The left clamp of a folding machine is shut by a hand lever that turns an eccentric hub. 300 are needed a year.

Datum: the face of a washer on the machine's end; distances run outward.

- The hub turns on a fixed 25 mm stud with an M16 end, through a pressed-in bush of 28 mm outside diameter and 25 mm length, starting at the datum.
- A link's eye, 18 mm wide and 90 mm outside, is centred at 10 mm. Its ring has a bore of 59.92 mm and must run with about 0.17 mm play.
- Half a turn must move the stud 26 mm along the link.
- The lever is a 25 × 10 mm steel bar, its centreline 5 mm above the eye's axis when shut. It then points forward, 10 degrees above level, with the link upright and the stud 2 degrees past dead centre, below and to the rear.
- Nuts hold the hub on from outside, at 36 mm.
- Loads: 13 kN in the link, 50 N m from the lever.

The 26 mm stroke fixes the eccentricity at 13 mm. I turn a journal of 59.75 mm diameter, 20 mm long, so the 18 mm eye has 1 mm free at each side. Behind it comes an 88 mm flange, 16 mm thick, which keeps the eye on and carries the lever. Journal and flange are turned in one chucking.

The stud's hole is then bored off centre on the mill: 28 mm for the bush, 25 mm deep, and 17 mm for the rest, which leaves a face for the nuts to press on. The thinnest wall round the bush is 29.9 - 13 - 14, or 2.9 mm.

A flat is cut across the flange 40 mm from the journal's axis. It is 37 mm wide and takes the end of the lever with room for weld. Seen from outside, the stud's hole lies 102 degrees clockwise from the lever: 10 for its rise, 90, and 2 for passing dead centre.

Bush pressure is 13,000/(25 × 25), or 21 MPa, so S235 serves and welds easily. It is painted, with the fits masked.

The model, in CadQuery:

```python
"""Left hub."""

import math

import cadquery as cq

EDGE = 1  # chamfer on turned ends
THROW = 13
PAST_CENTRE = 2
HUB_D, HUB_T, HUB_FLAT = 88, 16, 40
JOURNAL_D, JOURNAL_L, HUB_HOLE = 60, 20, 17
JOURNAL_PLAY = 0.25
LEVER_SHUT = 10  # degrees that the shut lever points above level
WRAPPED_BUSH_OD = 28  # housing bore
WRAPPED_BUSH_L = 25  # length


def stud_in_hub(side):
    """Where the stud passes through a hub whose lever points along x."""
    angle = math.radians(side * (LEVER_SHUT + 90 + PAST_CENTRE))
    return (THROW * math.cos(angle), THROW * math.sin(angle), 0)


side = -1

hub = (
    cq.Workplane("XY")
    .circle((JOURNAL_D - JOURNAL_PLAY) / 2)
    .extrude(JOURNAL_L)
    .faces(">Z")
    .workplane()
    .circle(HUB_D / 2)
    .extrude(HUB_T)
    .faces("<Z or >Z")
    .edges()
    .chamfer(EDGE)
)
hub = hub.cut(
    cq.Workplane("YZ", origin=(HUB_FLAT, 0, 0)).rect(2 * HUB_D, 2 * HUB_D).extrude(HUB_D)
)
hub = (
    hub.faces("<Z")
    .workplane(origin=stud_in_hub(side))
    .cboreHole(HUB_HOLE, WRAPPED_BUSH_OD, WRAPPED_BUSH_L)
)

result = hub
```
